Our variable pump needs a piston that always pushes its swashplate toward full tilt, helped by a coil spring. Outlet oil, at 280 bar with peaks of 350, reaches it through a fixed rod on which it slides.

Distances run forward from the hexagon at the rod's foot:
- Rod: 11.97 mm, its tip at 53 mm, root radius 0.8 mm.
- Spring: 17 mm inside, 23 mm outside. It stands on the hexagon around the piston, and needs 55 mm of length at zero tilt and 70.8 mm at full tilt. It gives 360 and 230 N there.
- Swashplate nose: a hardened cylindrical crown, 9 mm radius, 16 mm wide. It touches the piston at 60 mm at zero tilt and at 75.8 mm at full tilt, sliding 3.4 mm across it.

At zero tilt the piston must meet the hexagon and stop the swashplate.

The rod lies 53 mm from the shaft's axis, between the barrel at 40 mm radius and the case wall at 65 mm. Oil temperature is up to 80 °C, and the quantity is 3,000 a year.

The piston has to fit inside its own spring and still give the spring something to push on. I make it a cup, 16 mm outside, with a 22 mm collar at the closed end. The body clears the spring's inside by 0.5 mm all round, and the collar stays within the spring's 23 mm.

At 60 mm long, its open end meets the hexagon exactly at zero tilt. The collar is 5 mm thick, which leaves the spring its 55 mm. At full tilt 35 mm of the bore still runs on the rod.

The 2 mm wall is thick for its bore, where it sees 35 MPa × (8² + 6²) / (8² − 6²) = 125 MPa at the peak. Oil and spring together push with about 4.3 kN. On the nose's 16 mm line that makes 0.418 × √(270 × 206,000 / 9), about 1,000 MPa, so the end must be hard. I turn the cup from 16MnCr5, case-harden it and grind it.

The bore is 12 mm, 0.03 mm over the rod. A 1 mm lead-in at its mouth clears the rod's root radius, so the cup stops on its flat end.

The part in build123d (millimetres):

```python
"""Bias piston. Its closed end lies at Z = 0, and its open end, which meets the hexagon, at Z = 60."""

from math import cos, radians, sin
from build123d import *

CUT = Mode.SUBTRACT
BASE = (Align.CENTER, Align.CENTER, Align.MIN)
JOINT_Z = 136
PIVOT_Z = 64
NOSE_Z = -3
NOSE_R = 9
SERVO_Y = 53
HEX_H = 6
BIAS_D = 12
BIAS_OUT = 16
BIAS_COLLAR = 22
CROWN = 5
CUP_LEAD = 1
BLEED_D = 0.6
BLEED_Z = 6


def nose_face(side, tilt):
    """Distance, rearward from the pump's mounting face, of the flat face that touches the swashplate's upper (1) or lower (-1) nose; this piston's is the lower."""
    return PIVOT_Z + side * SERVO_Y * sin(radians(tilt)) + NOSE_Z * cos(radians(tilt)) + NOSE_R


COLLAR_Z = JOINT_Z - HEX_H
BIAS_L = COLLAR_Z - nose_face(-1, 0)


def cup_outline(outside, length, collar=0):
    r, top = outside / 2, (collar or outside) / 2
    step = [(top, CROWN), (r, CROWN)] if collar else []
    return [(top - 0.5, 0), (top, 0.5), *step, (r, length - 0.3), (r - 0.3, length)]


def trace(outline):
    for a, b in zip(outline, outline[1:]):
        RadiusArc(a[:2], b[:2], b[2]) if len(b) > 2 else Line(a[:2], b[:2])


def turned(outline, mode=Mode.ADD):
    """Revolves all that lies between the outline and the Z axis."""
    with BuildSketch(Plane.XZ, mode=Mode.PRIVATE) as section:
        with BuildLine():
            trace([(0, outline[0][1]), *outline, (0, outline[-1][1]), (0, outline[0][1])])
        make_face()
    revolve(section.sketch, Axis.Z, mode=mode)


def round_bar(d, z0, z1, mode=Mode.ADD):
    with Locations((0, 0, z0)):
        Cylinder(d / 2, z1 - z0, align=BASE, mode=mode)


def holes(mouths, along, d, depth, thread=0, thread_depth=0):
    """Holes along one way; a tapped length is drawn at the thread's size."""
    with Locations(*[Plane(mouth, z_dir=along) for mouth in mouths]):
        Cylinder(d / 2, depth, align=BASE, mode=CUT)
        if thread:
            Cylinder(thread / 2, thread_depth, align=BASE, mode=CUT)


def cones(mouths, along, d, narrowing, depth):
    """Tapered mouths that close to d; narrowing is on the radius."""
    with Locations(*[Plane(mouth, z_dir=along) for mouth in mouths]):
        Cone(d / 2 + narrowing, d / 2, depth, align=BASE, mode=CUT)


bore = BIAS_D
outside = BIAS_OUT
length = BIAS_L
collar = BIAS_COLLAR
bleed = False

with BuildPart() as piston:
    turned(cup_outline(outside, length, collar))
    round_bar(bore, CROWN, length, CUT)
    cones([(0, 0, length)], (0, 0, -1), bore, CUP_LEAD, CUP_LEAD)
    if bleed:
        holes([(0, 0, BLEED_Z)], (1, 0, 0), BLEED_D, outside)

result = piston.part
```
